How do we fix a flat leg to the open end of a carbon tube? That is this part's job, on a drone's landing gear. The tube is 12 mm outside and 10 mm inside, and its end stops 4 mm short of the leg's face. The leg is a 3 mm laminate plate, square to the tube. Its bar is 26 mm deep there, centred on the tube's axis, with a 3.2 mm hole on that axis for an M3 × 8 screw.

In a hard landing on one foot the leg pushes across the tube's end with 113 N. Customers replace broken legs, so the screw will be undone several times. The tube may not be drilled. It lives outdoors, on grass. We fit four to a craft: 800 a year.

A screw that is undone repeatedly wants a metal thread, so the plug is turned aluminium, tapped M3 right through. The 8 mm screw passes the 3 mm leg and engages 5 mm.

The spigot is 9.75 mm across, leaving 0.125 mm all round for epoxy, and 10 mm long. Glue holds it, so the tube needs no hole. Bare aluminium corrodes where it touches wet carbon fibre, so the plug is anodised before gluing, and the epoxy is spread under the collar too, to keep it off the tube's cut end.

Outside the tube, a collar 4 mm thick fills the gap to the leg. At 16 mm across it gives the leg a wider seat than the tube's own 12 mm and still lies well within the 26 mm bar.

The landing load acts 5.5 mm from the tube's end, at the middle of the leg. The spigot bends there with 113 × 5.5 / 90 mm³ = 7 MPa, so its size comes from the tube, not from strength. Spigot and thread are cut in one chucking, which keeps them in line.

CAD program (build123d, mm):

```python
"""Rail plug. Glued into the rail and tapped through for the leg's screw. The collar lies above z = 0."""

from build123d import *

M3 = 3
BOND_GAP = 0.25  # on the diameter of a spigot in a tube; epoxy fills it
RAIL_D = 12
RAIL_WALL = 1
PLUG_COLLAR_D, PLUG_FLANGE = 16, 4
PLUG_L, PLUG_D = 10, RAIL_D - 2 * RAIL_WALL - BOND_GAP


def turned(*outline):
    """The half section (radius, z) of a round piece, to be revolved about z."""
    with BuildSketch(Plane.XZ) as section:
        with BuildLine():
            Polyline(*outline, close=True)
        make_face()
    return section.sketch


seat, collar = PLUG_D / 2, PLUG_COLLAR_D / 2
with BuildPart() as plug:
    revolve(turned((M3 / 2, -PLUG_L), (seat - 0.5, -PLUG_L), (seat, 0.5 - PLUG_L), (seat, 0), (collar, 0), (collar, PLUG_FLANGE), (M3 / 2, PLUG_FLANGE)), Axis.Z)

result = plug.part
```
